Cables rise through a steel tube in the waist of a robot. The tube turns with the robot while the cables below stand still, so they rub at its mouth. A lining is to protect them.

- Tube: 167 mm long, vertical, bore 55 mm. The top 12 mm are opened to 58 mm. Outside it measures 64 mm at the top and 61 at the lower end.
- The lining must stay put without screws, and keep the cables off both rims.
- Contents: a sleeved bundle 40 mm across, drawn through with contacts already crimped on. Leave at least 8 mm over its diameter.
- Motion: 150° either way, all day.
- Up to 10 mm is free beyond each end of the tube.
- Dry, 5 to 40 °C; 300 a year.

The cables need a slippery wall without edges, and there are only 7 mm of diameter between the tube and the clear way. Acetal slides well dry and turns cleanly from tube stock, so no mould is needed for 300 a year.

The bore is 50 mm, 10 more than the bundle. With 54.5 mm outside, the wall is 2.25 mm and the liner slips down the tube by hand. Only the upper end grips: 58.5 mm in the 58 mm recess. Pressing the whole length would risk jamming a thin wall.

A press of 0.1 mm would be too light. From 20 down to 5 °C acetal shrinks about 0.085 mm more than steel on 58 mm. That would leave 0.015 mm, which creep takes, and the liner could then ride up with the cables. The 0.5 mm chosen grow to 0.61 at 40 °C. If creep takes half of that, cooling to 5 °C takes another 0.2 and still leaves 0.1 mm. At 20 °C this press strains the acetal by 0.9%, which it bears, and narrows the bore there to about 49.5 mm, still over the 48 needed.

Above the recess a head of 62 mm covers the upper rim, 5 mm high. At the bottom the liner stands out 6 mm, so the cables touch plastic before they can reach steel. Both mouths flare: from 50 to 54 mm at the top, and to 52 at the bottom, where the wall has less to give. Plain flares would end in a sharp corner, 104° at the bottom, and there the cables bend out and rub all day. So the inner edge of each mouth is rounded to 1 mm.

The model, in CadQuery:

```python
"""Tube liner, upright on the tube's axis; z = 0 lies 47 mm below the tube's top."""

import cadquery as cq

TABLE_T = 47
TUBE_D = 64
TUBE_BORE = 55
TUBE_END = -120
LINER_BORE = 50

LINER_SEAT = TUBE_BORE + 3
LINER_SEAT_L = 12
LINER_ENDS = TUBE_END - 6, TABLE_T + 5  # it stands out of the steel at both ends

bottom, top = LINER_ENDS
shoulder = TABLE_T - LINER_SEAT_L + 1
edge = 0.3  # chamfer on the outside corners

# Pressed by 0.5 in its seat, for cold and creep; both mouths are rounded where the cables bend out
body_r = (TUBE_BORE - 0.5) / 2
seat_r = (LINER_SEAT + 0.5) / 2
flange_r = (TUBE_D - 2) / 2
bore_r = LINER_BORE / 2

LINER_SECTION = [
    (body_r - edge, bottom),
    (body_r, bottom + edge),
    (body_r, shoulder),
    (seat_r - edge, shoulder),
    (seat_r, shoulder + edge),
    (seat_r, TABLE_T),
    (flange_r - edge, TABLE_T),
    (flange_r, TABLE_T + edge),
    (flange_r, top - edge),
    (flange_r - edge, top),
    (bore_r + 2, top),
    (bore_r, top - 5),
    (bore_r, bottom + 4),
    (bore_r + 1, bottom),
]

result = (
    cq.Workplane("XZ")
    .polyline(LINER_SECTION)
    .close()
    .revolve(360, (0, 0, 0), (0, 1, 0))
    .faces(">Z")
    .edges(cq.selectors.RadiusNthSelector(0))
    .fillet(1)
    .faces("<Z")
    .edges(cq.selectors.RadiusNthSelector(0))
    .fillet(1)
)
```
